Each of a care robot's two gripper fingers needs a stiff inside under its rubber sleeve: 100 a year.

Datum: pivot axis along y, z to the tip, objects on the -x side.
- Shaft: 10 mm, with M4 cross threads along x at y ±8. It turns in a fork 31 mm wide inside.
- Sleeve: z 38 to 160, wall 2.5 mm. Its gripping face runs from x -17 at z 40 to x -9.5 at z 160; its back from x 32 to x -2. Along y it is 36 mm wide at z 38 and 12 mm at z 160. It is held by a 2.9 mm tapping screw in the back at z 45.
- Sensor strip: 74 x 7 x 2.3 mm, in the gripping face from z 58 to 132, with a lead to the root.
- Tip sensor: 10 mm across, along y, at z 144; it also looks out through the back.

Load: 50 N at z 120, and 15 N sideways.

Sensor pockets, a lead groove and a tapered body in one piece suit sintered PA12, and 100 a year need no mould.

The root is a 28 mm round, 30 mm wide, which leaves 0.5 mm at each side of the fork. From z 4.5 it steps out to the sleeve's full depth, then fills the sleeve to near the tip.

The grip puts 50 x 0.12 = 6 N m on the shaft. Two M4 screws cross it and bear in the plastic on both sides, about 17.5 mm apart. Each side sees 3 / 0.0175 = 171 N, about 7 MPa, which PA12 carries. Their heads are sunk in 8 mm recesses.

A groove 2.5 mm deep takes the strip, 0.2 mm under the face, and a 4 mm channel leads its wire to the root. The tip sensor has a 10.3 mm cross hole and a 7 mm window to the back.

As drawn, the sleeve screw's steel head stands 1.4 mm out of the finger's back, where it can scratch a person. The core must get a pocket there, 10 mm across and 1.5 mm deep, with the pilot hole 1.5 mm deeper, and the sleeve a pad inside that fills the pocket. The seat then lies 1 + 1.5 = 2.5 mm deep, which takes in the 2.4 mm head, and 1.5 mm of rubber stays clamped under it.

The part in build123d (millimetres):

```python
"""Finger core."""

import math
from bisect import bisect
from build123d import *

REACH = 280
COUNTERBORE = {3: 6, 4: 8, 5: 10, 6: 11}
PILOT = {2.9: 2.3, 3.5: 2.8}
PRINT_PLAY = 0.3
PIVOT_D = 10
FINGER_SCREWS = (-8, 8)
PIVOT_Z = 120
FINGER_ROOT = 28
FINGER_T = 30
FINGER_HEEL = (4.5, 5)
SLEEVE_WALL = 2.5
GRIP_FACE = ((40, -17), (REACH - PIVOT_Z, -9.5))  # from the pivot: z and x
SLEEVE = ((38, 32, 36, 7), (66, 31, 35.5, 8), (100, 26.5, 33, 8), (128, 19.5, 29, 7.5), (146, 12.5, 24.5, 7), (156, 5, 19, 5), (REACH - PIVOT_Z, -2, 12, 3))  # z, x of the back, height, corner
SLEEVE_SCREW, BACK_WINDOW = 45, 10  # z; diameter
TIP_SENSOR, STRIP = (144, 10), (58, 132, 7, 2.5)  # z, diameter; from, to, width, depth


def outline(*runs):
    """A face in XY through corners (u, v) or (u, v, radius); a list among them is a smooth run."""
    edges, ends = [], []
    for run in runs:
        if isinstance(run, list):
            edges.append(Edge.make_spline([Vector(p) for p in run]))
        ends.append((run[0], run[-1]) if isinstance(run, list) else (run[:2], run[:2]))
    edges += [Edge.make_line(a[1], b[0]) for a, b in zip(ends, ends[1:] + ends[:1]) if a[1] != b[0]]
    face = Face(Wire(edges))
    for u, v, radius in (run for run in runs if isinstance(run, tuple) and len(run) == 3):
        face = face.fillet_2d(radius, [face.vertices().sort_by_distance((u, v, 0))[0]])
    return face if face.normal_at().Z > 0 else -face


def rod(place, d, start, end):
    """A cylinder along the z of a place."""
    return Solid.make_cylinder(d / 2, abs(end - start), Plane(place * Pos(0, 0, min(start, end))))


def facing(point, way):
    """A place at the point, with its z along the way."""
    return Plane(point, z_dir=way).location


def finger_section(z, back, high, corner, sink=0):
    face = between(GRIP_FACE, z)[0]
    return window(face + sink, back - sink, sink - high / 2, high / 2 - sink, corner - sink).outer_wire().moved(Pos(0, 0, z))


def finger_taper():
    """What lies a wall within the sleeve."""
    *rows, (z, *nose), _ = SLEEVE
    return Solid.make_loft([finger_section(*row, SLEEVE_WALL) for row in (*rows, (z - 1, *nose))], ruled=True)


def strip_place():
    """On the core's inner face, with z out of it and x along the finger."""
    (z0, x0), (z1, x1) = GRIP_FACE
    middle, lean = (STRIP[0] + STRIP[1]) / 2, math.degrees(math.atan((x1 - x0) / (z1 - z0)))
    return Pos(SLEEVE_WALL + between(GRIP_FACE, middle)[0], 0, middle) * Rot(0, lean - 90, 0)


def on_finger_back(z):
    return facing((between(SLEEVE, z)[0], 0, z), (1, 0, 0))


def sleeve_screw():
    """Its seat is 1 mm deep in the rubber; the 2.4 mm pan head stands 1.4 mm out."""
    return on_finger_back(SLEEVE_SCREW) * Pos(0, 0, -1)


TIP_PLACE = Pos(0, 0, TIP_SENSOR[0]) * Rot(90, 0, 0)


def finger_screws():
    return [facing((FINGER_ROOT / 2 - 2.5, y, 0), (1, 0, 0)) for y in FINGER_SCREWS]


def between(rows, key):
    """The row whose first number is the key, on straight lines from row to row."""
    k = min(max(bisect(rows, (key,)), 1), len(rows) - 1)
    share = (key - rows[k - 1][0]) / (rows[k][0] - rows[k - 1][0])
    return [a + share * (b - a) for a, b in zip(rows[k - 1][1:], rows[k][1:])]


def window(u0, u1, v0, v1, *radius):
    return outline((u0, v0, *radius), (u1, v0, *radius), (u1, v1, *radius), (u0, v1, *radius))


start, end, wide, deep = STRIP
(neck, back, *_), (heel, rounding) = SLEEVE[0], FINGER_HEEL
with BuildPart() as core:
    with BuildSketch(Plane.XZ):
        add(outline((-FINGER_ROOT / 2, 0), (0, 0), (0, heel), (back - 0.5, heel), (back - 0.5, neck), (GRIP_FACE[0][1] + 1, neck)))
    extrude(amount=FINGER_T / 2, both=True)
    fillet(core.edges().filter_by(Axis.Z).group_by(Axis.X)[-1], rounding)
    Cylinder(FINGER_ROOT / 2, FINGER_T, rotation=(90, 0, 0))
    add(finger_taper())
    add([rod(Rot(90, 0, 0), PIVOT_D + PRINT_PLAY, -20, 20), rod(TIP_PLACE, TIP_SENSOR[1] + PRINT_PLAY, -20, 20)], mode=Mode.SUBTRACT)
    add([rod(p, 4 + PRINT_PLAY, -FINGER_ROOT, 1) for p in finger_screws()], mode=Mode.SUBTRACT)  # the screws draw it onto the shaft, and bear on both sides
    add([rod(p, COUNTERBORE[4], 0, 20) for p in finger_screws()] + [rod(sleeve_screw(), PILOT[2.9], -11, 0)], mode=Mode.SUBTRACT)
    add(rod(on_finger_back(TIP_SENSOR[0]), BACK_WINDOW - 3, -13, 0), mode=Mode.SUBTRACT)  # the tip's sensor looks outward too
    with Locations(strip_place()):
        Box(end - start + 0.4, wide + 0.4, 2 * deep, mode=Mode.SUBTRACT)
        with Locations((-25, 0, -deep)):
            Box(2 * (end - start), 4, 2 * deep + 1, mode=Mode.SUBTRACT)  # way of the sensors' lead

result = core.part
```
